Please design the first reduction gear of a toy's wheel drive, two per toy and 200,000 a year. It spins at 2,000 rpm on a fixed 2 mm steel pin between two thrust faces 8 mm apart. Counting from the inner face, an acetal motor pinion with 8 teeth runs 10 mm away, from 0.3 to 4.3 mm, and an acetal wheel with 36 teeth runs 11.5 mm away, from 2.9 to 5.1 mm. Both are module 0.5 at 20°; the pinion's profile is shifted out by 0.4 module and the wheel's in by 0.4. The drive needs 4:1 and then 3.6:1. A stalled motor puts 9.6 mN m on the gear, and play may part the shafts by 0.25 mm.

The ratios set 32 teeth facing the motor and 10 driving the next wheel, moulded as one piece. Both mates are acetal, so this gear is nylon: unlike plastics wear each other less.

Ten teeth would be undercut at standard form, so they are shifted out by 0.4 module and the 32 are shifted in. The large ring has long teeth to stay in mesh when play parts the shafts. At stall the small teeth carry 9.6/2.5 = 3.8 N, or about 12 MPa at the root over a 2.2 mm face.

The 32-tooth ring is 2.2 mm wide and ends 0.3 mm short of the neighbouring wheel when both are centred; at opposite ends of their float the two can just touch. The body is 7.6 mm long, which leaves 0.4 mm of end float, and the bore is 2.2 mm to run freely. The gate sits in a well 0.6 mm deep, so its stub can't rub on the thrust face.

CAD program (FreeCAD, mm):

```python
"""First gear."""

import FreeCAD as App
import Part
from FreeCAD import Vector
from math import acos, cos, pi, radians, sin, tan

PLAY = 0.2
MODULE, PRESSURE, SHIFT, BACKLASH = 0.5, 20, 0.4, 0.1
STAGES = [(8, 32), (10, 36), (10, 38)]  # 54.7 : 1
PIN_D = 2
FRAME_X = 9
BEARING_X = 17
CASE_X = 19.3
GEAR_W, GEAR_X = 2.2, (9.4, 11.9, 14.4)  # the three planes of mesh
GATE_AT, GATE_WELL = (1.5, 0), (2, 0.6)  # a compound gear's gate is sunk below the thrust face of its hub: diameter, depth


def teeth(count):
    """Involute teeth, the first on x. Pinions are shifted out and their wheels in; the teeth are long, to stay in mesh when play parts the shafts by 0.25."""
    shift, addendum, dedendum = (SHIFT, 0.9, 1.4) if count < 17 else (-SHIFT, 1.2, 1.15)
    pitch = MODULE * count / 2
    base, root, tip = pitch * cos(radians(PRESSURE)), pitch + MODULE * (shift - dedendum), pitch + MODULE * (shift + addendum)

    def involute(r):
        return tan(acos(base / r)) - acos(base / r)

    def half(r):
        return (MODULE * (pi / 2 + 2 * shift * tan(radians(PRESSURE))) - BACKLASH / 2) / (2 * pitch) + involute(pitch) - involute(max(r, base))

    def point(r, k, side):
        angle = 2 * pi * k / count + side * half(r)
        return Vector(r * cos(angle), r * sin(angle), 0)

    start = max(root, base)
    middle = (start + tip) / 2
    edges = []
    for k in range(count):
        if start > root:
            edges.append(Part.LineSegment(point(root, k, -1), point(start, k, -1)).toShape())
        edges.append(Part.Arc(point(start, k, -1), point(middle, k, -1), point(tip, k, -1)).toShape())
        edges.append(Part.LineSegment(point(tip, k, -1), point(tip, k, 1)).toShape())
        edges.append(Part.Arc(point(tip, k, 1), point(middle, k, 1), point(start, k, 1)).toShape())
        if start > root:
            edges.append(Part.LineSegment(point(start, k, 1), point(root, k, 1)).toShape())
        edges.append(Part.LineSegment(point(root, k, 1), point(root, k + 1, -1)).toShape())
    return Part.Face(Part.Wire(edges))


GEAR_END = (FRAME_X + PLAY, BEARING_X - PLAY)
RUNNING_BORE = PIN_D + PLAY


def gear(rings, hub_d, ends, bore):
    """Its axis is z, which counts from the middle of the gearbox: the inner thrust face is at z = 9. Rings: teeth, from, to."""
    hub = Part.makeCylinder(hub_d / 2, ends[1] - ends[0], Vector(0, 0, ends[0]))
    toothed = []
    for count, low, high in rings:
        profile = teeth(count).translated(Vector(0, 0, low))
        toothed.append(profile.extrude(Vector(0, 0, high - low)))
    body = hub.multiFuse(toothed).removeSplitter()
    return body.cut(Part.makeCylinder(bore / 2, CASE_X))


def gate_well():
    d, depth = GATE_WELL
    return Part.makeCone(d / 2, d / 2 - depth * tan(radians(10)), depth, Vector(*GATE_AT, GEAR_END[0]))


def compound_gear(stage):
    """The wheel of one stage and the pinion of the next."""
    face, step = GEAR_X[stage], GEAR_X[stage] + GEAR_W
    rings = [(STAGES[stage][1], face, step), (STAGES[stage + 1][0], step, GEAR_END[1])]
    return gear(rings, 3.9, GEAR_END, RUNNING_BORE).cut(gate_well())


result = compound_gear(0)
Part.show(result)
```
